- Fixed part of a tiny brushless motor: holds the stator and both shaft bushes, and bolts to a plastic frame. Heights in mm from the mounting face.
- Frame: 1 mm floor with a 3.0 centre hole and three 1.5 holes on a 6.6 circle. M1.4 screws come up from below, 2 mm past the face.
- Stator: bore 2.82, from height 4 to 6.
- Two flanged bushes: body 2.02, flange 2.5 x 0.25. Outer flange faces at -0.65 and 7.0.
- Rotor: 8.8 across, spinning from height 3.5 up.
- Loads: 0.35 N thrust, 1.4 mN m, and 70 N down on the upper bush when a propeller is pushed on.
- The stator's air gap is only 0.1, so it must sit true to the bushes.
- 80,000 a year.

With a 0.1 mm air gap, the stator's seat and the bushes' bore must share one axis. The base is turned from aluminium 6061-T6 with tube, seat and bore cut in one chucking. Face, ears and threads are milled afterwards, and it is anodised.

- The tube is 2.8 mm outside and 2.0 inside. That leaves 0.02 mm for the stator's glue and grips each bush by 0.02. Both are sizes after anodising: a 10 µm coat stands about 5 µm proud of the cut metal, so the tube is turned to 2.79 and the bore to 2.01.
- A 3.4 mm shoulder at height 4 carries the stator.
- The 70 N push lands on the ring under the upper bush's flange, 2.2 to 2.5 mm across: 70 / 1.1 mm² = 63 MPa, well below yield.
- A nose of 2.9 x 0.4 mm centres the base in the frame.
- Three ears, 1.5 mm thick, give the M1.4 threads five turns at 0.3 pitch. Hollow flanks between them save weight.

CAD program (build123d, mm):

```python
"""Motor base."""

import math
from build123d import *

UP = (Align.CENTER, Align.CENTER, Align.MIN)
DOWN = (Align.CENTER, Align.CENTER, Align.MAX)
PAD_HOLE = 3
SMALL_LEAD_IN = 0.1
MOTOR_PCD = 6.6
MOTOR_THREAD = 1.4
EAR_R, EAR_T, EAR_FLANK_R = 1.2, 1.5, 12
PEDESTAL_D, PEDESTAL_TOP = 5, 2
SEAT_D, TUBE_D, TUBE_TOP = 3.4, 2.8, 6.75  # stator seat and bearing tube
NOSE_D, NOSE_H = PAD_HOLE - 0.1, 0.4  # centres the motor in its pad
BUSH_D = 2
STACK_BOTTOM = 4


def polar(r, angle):
    return r * math.cos(math.radians(angle)), r * math.sin(math.radians(angle))


def base_plan():
    """Three round ears, joined by hollow flanks."""
    r, reach = MOTOR_PCD / 2, EAR_R + EAR_FLANK_R
    centre = r / 2 + math.sqrt(reach**2 - 0.75 * r**2)
    ear, flank = Vector(r, 0), Vector(polar(centre, 60))
    touch = ear + (flank - ear) * (EAR_R / reach)
    with BuildSketch(mode=Mode.PRIVATE) as plan:
        with BuildLine():
            for k in range(3):
                a, b, c, d, e = (Vector(p).rotate(Axis.Z, 120 * k) for p in ((touch.X, -touch.Y), (r + EAR_R, 0), touch, polar(centre - EAR_FLANK_R, 60), Vector(touch.X, -touch.Y).rotate(Axis.Z, 120)))
                ThreePointArc(a, b, c)
                ThreePointArc(c, d, e)
        make_face()
    return plan.sketch


with BuildPart() as base:
    extrude(base_plan(), EAR_T)
    with Locations((0, 0, EAR_T)):
        Cylinder(PEDESTAL_D / 2, PEDESTAL_TOP - EAR_T, align=UP)
    Cylinder(SEAT_D / 2, STACK_BOTTOM, align=UP)
    Cylinder(TUBE_D / 2, TUBE_TOP, align=UP)
    Cylinder(NOSE_D / 2, NOSE_H, align=DOWN)
    Hole(BUSH_D / 2)
    ends = base.edges().group_by(Axis.Z)
    chamfer(ends[0] + ends[-1], SMALL_LEAD_IN)
    with PolarLocations(MOTOR_PCD / 2, 3):
        Cylinder(MOTOR_THREAD / 2, EAR_T, align=UP, mode=Mode.SUBTRACT)

result = base.part
```
